The rear wall of a robot's pedestal has an opening through which a motor is changed and gears are greased. Something has to close it between services.

- The wall is flat steel plate, 12 mm thick, and leans 14° from upright.
- The opening is 436 mm wide and 246 mm high, with 30 mm corner radii.
- Six M6 threads surround it. Measured from the opening's centre they lie at 0 and ±229 mm across, and ±134 mm up and down.
- One person takes the cover off and puts it back, kneeling behind the robot.
- People lean on it: allow 200 N at the middle, without lasting dents.
- Indoor hall; painted to match the pedestal.
- Yearly need: 20.

A flat sheet is enough, because the wall is flat and the screws are already placed. I use 3 mm S235, laser-cut. Under 200 N at the middle it gives about 0.5 mm over the 268 mm between the screw rows, and springs back. It weighs 3.3 kg, which one person can hold in place with one hand while starting a screw.

The sheet measures 480 × 290 mm, so it laps 22 mm over the wall all round. The screws sit in the middle of that lap, 11 mm from the edge. Their holes are 6.6 mm, which leaves play to find all six threads.

Hands hold this part by its rim. The corners have 12 mm radii, and a chamfer mill breaks the outer edge before painting. With no bends and no handle, it can be cut along with other sheet parts.

The model, in FreeCAD:

```python
"""Service cover."""

import FreeCAD as App
import Part
from FreeCAD import Vector

DOOR = (480, 290)
DOOR_LAP = 22
SHEET = 3
CLEAR = 6.6  # M6
RADIUS = 12

DOOR_SCREWS = [(i * (DOOR[0] - DOOR_LAP) / 2, j * (DOOR[1] - DOOR_LAP) / 2) for i in (-1, 0, 1) for j in (-1, 1)]

plate = Part.makeBox(DOOR[0], DOOR[1], SHEET, Vector(-DOOR[0] / 2, -DOOR[1] / 2, 0))
corners = [e for e in plate.Edges if e.BoundBox.ZLength > SHEET / 2]
plate = plate.makeFillet(RADIUS, corners)

holes = [Part.makeCylinder(CLEAR / 2, SHEET + 2, Vector(x, y, -1)) for x, y in DOOR_SCREWS]

result = plate.cut(holes)
Part.show(result)
```
